Under the middle of a pen plotter's bed, a 2 mm steel sheet 325 mm wide, something must stop the sheet from sagging between its two ends and carry a hand that presses with 100 N, at the sheet's edge too. The sheet's underside is 26 mm above the desk and has 3.4 mm holes at 152.5 mm to each side of the middle; below, the part stands on two rubber feet 15 mm high, each with a 1 mm packing washer and an M4 screw from beneath.

The feet and washers take 16 of the 26 mm, so the part is 10 mm high. A flat aluminium bar, 15 x 10 mm and 313 long, fills that height with nothing to bend or weld, and it stops 6 mm short of the sheet's edges. It is sawn, drilled and tapped: M3 at ±152.5 for the sheet, M4 at ±85 for the feet.

I put the feet at ±85 rather than at the ends so that both the middle and the overhangs stay stiff. A hand at the bar's end presses 71.5 mm outside a foot. At the M4 hole, 11 mm of the width is left, so the stress is 100 x 71.5 / (11 x 10² / 6) = 39 MPa, and the bar's bending lowers the end by about 0.5 mm. The near foot then takes up to 142 N. The feet as chosen are rated for 9 kg, which is only 88 N and too little even for a hand right above one, so moving them wouldn't help. They must be changed before the plotter is made, and I therefore ask the designer who chooses them for feet of the same height, with the same M4 screw, rated for 20 kg, which is 196 N. The bar needs no change for them. The far foot tends to lift, so a hand at the edge is still to be tested. In the middle, over a span of 170 mm, 100 N gives only 0.12 mm.

CAD program (OpenSCAD, mm):

```openscad
// Plate support. z = 0 is its top face, which lies against the sheet 26 mm above the desk.

$fn = 96;

support = [313, 15, 10];  // the bar under the middle of the plate
support_foot_x = 85;
support_screws = [for (side = [-1, 1]) [side * 152.5, 0]];
support_feet = [for (side = [-1, 1]) [side * support_foot_x, 0]];  // for feet rated for 20 kg each
eps = 0.01;

// Round holes down through the bar.
module holes(d, centres) {
    for (c = centres)
        translate([c[0], c[1], -support[2] - eps])
            cylinder(d = d, h = support[2] + 2 * eps);
}

difference() {
    translate([-support[0] / 2, -support[1] / 2, -support[2]])
        cube(support);
    holes(3, support_screws);  // M3
    holes(4, support_feet);  // M4
}
```
